Two leads loop from a robot's forearm to the motor on its wrist. The loop flexes as the wrist moves, and without support it would work at the plugs.

Take the midpoint between the fixing screws as datum, with y upward:
- The wrist offers a vertical milled pad, 34 mm wide and 16 mm high, with two M5 threads 20 mm apart.
- The motor's plugs face this side, and their leads enter from above. The upper plug's cable clamp ends at y 137.
- The leads come down together, 13 mm across the pair, and must be tied at about y 170 so that a short free length remains above the plug.
- The tie must not slide along its support.
- The loop pulls with up to 10 N in any direction.
- Indoors; 800 needed yearly.

This is a light post, so a flat laser-cut strip is enough, with no bends. It is 3 mm S235, 16 mm wide, and rises to y 177.

A notch on each edge, 6 mm long and 2 mm deep at y 169, keeps the tie in place. That leaves about 32 mm of free lead above the upper plug.

The foot matches the pad, 34 × 16 mm, with two 5.5 mm holes. It tapers into the post by y 34 through a 20 mm radius, so the full bending load does not meet a sharp corner. Where the post reaches its plain width, 10 N across the flat gives 10 × 135 / 24 = 56 MPa, far below the steel's 235 MPa.

The top corners are rounded to 4 mm and the edges tumbled, because cables and hands touch them. Powder coating protects the steel.

The model, in FreeCAD:

```python
"""Wrist stay."""

import math
import FreeCAD as App
import Part
from FreeCAD import Vector


def pair(apart):
    return [(-apart / 2, 0), (apart / 2, 0)]


CLEAR = {3: 3.4, 4: 4.5, 5: 5.5, 6: 6.6, 8: 9, 10: 11, 12: 13.5, 14: 15.5}  # ISO 273
WRIST_STAY_PAD = (34, 16)
WRIST_STAY, WRIST_STAY_T, WRIST_STAY_TIE = (16, 177), 3, 169  # wide, high; thick; height of the tie's notches


def outline(corners):
    """A face through corners (x, y); a third number rounds that corner."""
    points = [Vector(c[0], c[1], 0) for c in corners]
    edges, ends = [], []
    for k, corner in enumerate(corners):
        point = points[k]
        if len(corner) == 2:
            ends.append((point, point))
            continue
        radius = corner[2]
        to_last = (points[k - 1] - point).normalize()
        to_next = (points[(k + 1) % len(points)] - point).normalize()
        half = to_last.getAngle(to_next) / 2
        reach = radius / math.tan(half)
        start, end = point + to_last * reach, point + to_next * reach
        middle = point + (to_last + to_next).normalize() * (radius / math.sin(half) - radius)
        ends.append((start, end))
    for k, (start, end) in enumerate(ends):
        if len(corners[k]) > 2:
            radius = corners[k][2]
            point = points[k]
            to_last, to_next = (start - point).normalize(), (end - point).normalize()
            half = to_last.getAngle(to_next) / 2
            middle = point + (to_last + to_next).normalize() * (radius / math.sin(half) - radius)
            edges.append(Part.Arc(start, middle, end).toShape())
        edges.append(Part.LineSegment(end, ends[(k + 1) % len(ends)][0]).toShape())
    return Part.Face(Part.Wire(edges))


def wrist_stay_outline():
    """A post on a foot, notched for the tie that holds the wrist motor's leads."""
    (foot, low), (wide, high) = WRIST_STAY_PAD, WRIST_STAY
    notch = [(wide / 2 - deep, WRIST_STAY_TIE + y) for deep, y in ((0, -3), (2, -3), (2, 3), (0, 3))]
    side = [(foot / 2, -low / 2, 3), (foot / 2, low / 2, 6), (wide / 2, foot, 20), *notch, (wide / 2, high, 4)]
    return outline([(s * x, *rest) for s in (1, -1) for x, *rest in side[::s]])


stay = wrist_stay_outline().extrude(Vector(0, 0, WRIST_STAY_T))
for x, y in pair(20):
    stay = stay.cut(Part.makeCylinder(CLEAR[5] / 2, WRIST_STAY_T + 2, Vector(x, y, -1)))

result = stay
Part.show(result)
```
